This is the inboard half of a split wheel for a pipe crawler, and it carries a 250 x 86 tubeless tyre. Take the tyre's middle plane as zero, outward positive. The beads sit on 110 mm, between flanges at -27 and +27. The outboard half brings the flange at +27, with a 106.9 mm spigot reaching back to +24.5, and a hub face 48 mm across at -20, with four M4 threads on a 38 mm circle. A 28 mm drive adapter passes through the centre inboard of that face. A snap-in valve needs an 11.5 mm hole at -8, and its stem must look out between spokes, 22.5 degrees from a thread. Another wheel starts at -50. The tyre brings 370 N in a drop and 20 N m of drive, in sewage and grit. 600 are made a year.

For a stiff tyre to go on without levers, this half carries the whole barrel and one flange, and the tyre slides on from the open end. Nearly everything is round, so it is turned from aluminium 6061, then drilled, engraved and painted. The 107 mm bore, the web's seat on the hub face and the seats of the four screw heads are masked: 0.05 mm of paint in the bore would use up the spigot's 0.1 mm of play, and paint on the clamped face or under the heads would creep and slacken the screws.

The barrel is 110 outside and 104 inside, a 3 mm wall. The flange is 132 across and 6 thick, and ends at -33, well clear of the next wheel. A 6 mm web seats on the hub face at -20, with a 29 mm bore round the adapter and four 4.5 mm holes. If friction failed, 20 N m would put 20 / (4 × 0.019) = 263 N on each screw.

The barrel's end is bored to 107 and centres the other half on its spigot. It stops at 26.7, 0.3 short of the flange, so the screws clamp the hub faces alone and don't bend the web.

One hazard stands. The four screws also hold the halves together against the tyre's air. With the tyre widest at a radius of about 90 mm, each bar parts them with π × (90² - 55²) × 0.1 = 1,600 N, and whoever undoes the screws on a full tyre can be hit by the other half. So the web's inboard face has "LET AIR OUT FIRST" engraved beside the screw heads, in letters 4.2 mm high and 0.4 deep, which 0.05 mm of paint doesn't fill. It only warns: nothing but the screws holds the halves together.

The model, in build123d:

```python
"""Inner rim."""

import math
from build123d import *

CUT = Mode.SUBTRACT
CLEAR = {2: 2.4, 2.5: 2.9, 3: 3.4, 4: 4.5, 5: 5.5, 8: 9}
RIM_D, RIM_BORE, BEAD_D, RIM_HALF, RIM_FLANGE = 132, 104, 110, 33, 6
RIM_SEAT, RIM_WEB, RIM_PILOT_D = -10, 6, 107  # from the tyre's middle
RIM_RELIEF = 0.3  # between the barrel's end and the outer flange, so that the screws close the hubs alone
SPOKES = 8
RIM_BOLTS = [(19 * math.cos(k * math.pi / 2), 19 * math.sin(k * math.pi / 2)) for k in range(4)]
VALVE_TURN, VALVE_Z, VALVE_HOLE = 180 / SPOKES, -8, 11.5  # ETRTO hole for a snap-in valve
RIM_HUB_L = 10
WARNING, WARNING_SIZE, WARNING_AT, WARNING_DEPTH = "LET AIR OUT FIRST", 5.8, (0, 30), 0.4  # this font size gives capitals 4.2 mm high


def plane(axis, at):
    return {"X": Plane.YZ.offset(at), "Y": Plane.XZ.offset(-at), "Z": Plane.XY.offset(at)}[axis]


def spots(side, at, points=((0, 0),)):
    """Places on the face that looks toward side ("+X" to "-Z"), each with its z out of the face."""
    flip = Rot(0, 180 if side in ("-X", "+Y", "-Z") else 0, 0)
    return [plane(side[1], at).location * Pos(u, v) * flip for u, v in points]


def outline(points):
    """A polygon; a third number rounds that corner."""
    with BuildSketch(mode=Mode.PRIVATE) as sketch:
        with BuildLine():
            Polyline(*[p[:2] for p in points], close=True)
        make_face()
        for u, v, radius in (p for p in points if len(p) == 3):
            fillet(sketch.vertices().sort_by_distance((u, v, 0))[0], radius)
    return sketch.sketch


def turned(profile, mode=Mode.ADD):
    """Revolves (radius, z) points about z."""
    revolve(Plane.XZ * outline(profile), Axis.Z, mode=mode)


def sink(places, profile):
    """Cuts a round hole at each place; profile: (diameter, depth) from the mouth down."""
    points = [(0, 0, 0), *[(d / 2, 0, -depth) for d, depth in profile if d], (0, 0, -profile[-1][1])]
    with Locations(*places):
        add(Solid.revolve(Face(Wire.make_polygon(points)), 360, Axis.Z), mode=CUT)


def drill(places, d, depth):
    sink(places, [(d, 0), (d, depth)])


RIM_BACK, RIM_LIP = RIM_SEAT - RIM_HUB_L, RIM_HALF - RIM_FLANGE
BARREL_END = RIM_LIP - RIM_RELIEF
INNER_RIM_PROFILE = [(14.5, RIM_BACK - RIM_WEB), (RIM_BORE / 2, RIM_BACK - RIM_WEB, 2), (RIM_BORE / 2, -RIM_HALF, 3), (RIM_D / 2, -RIM_HALF, 1), (RIM_D / 2, -RIM_LIP, 0.5), (BEAD_D / 2, -RIM_LIP),
                     (BEAD_D / 2, BARREL_END - 0.4), (BEAD_D / 2 - 0.4, BARREL_END), (RIM_PILOT_D / 2, BARREL_END), (RIM_PILOT_D / 2, RIM_LIP - 3), (RIM_BORE / 2, RIM_LIP - 3), (RIM_BORE / 2, RIM_BACK, 3), (14.5, RIM_BACK)]

with BuildPart() as rim:
    turned(INNER_RIM_PROFILE)
    drill(spots("+Z", RIM_BACK, RIM_BOLTS), CLEAR[4], RIM_WEB)
    drill([Rot(0, 0, VALVE_TURN) * spot for spot in spots("+X", BEAD_D / 2, [(0, VALVE_Z)])], VALVE_HOLE, 5)
    # Beside the screw heads, for whoever undoes them
    with BuildSketch(*spots("-Z", RIM_BACK - RIM_WEB, [WARNING_AT])):
        Text(WARNING, WARNING_SIZE)
    extrude(amount=-WARNING_DEPTH, mode=CUT)

result = rim.part
```
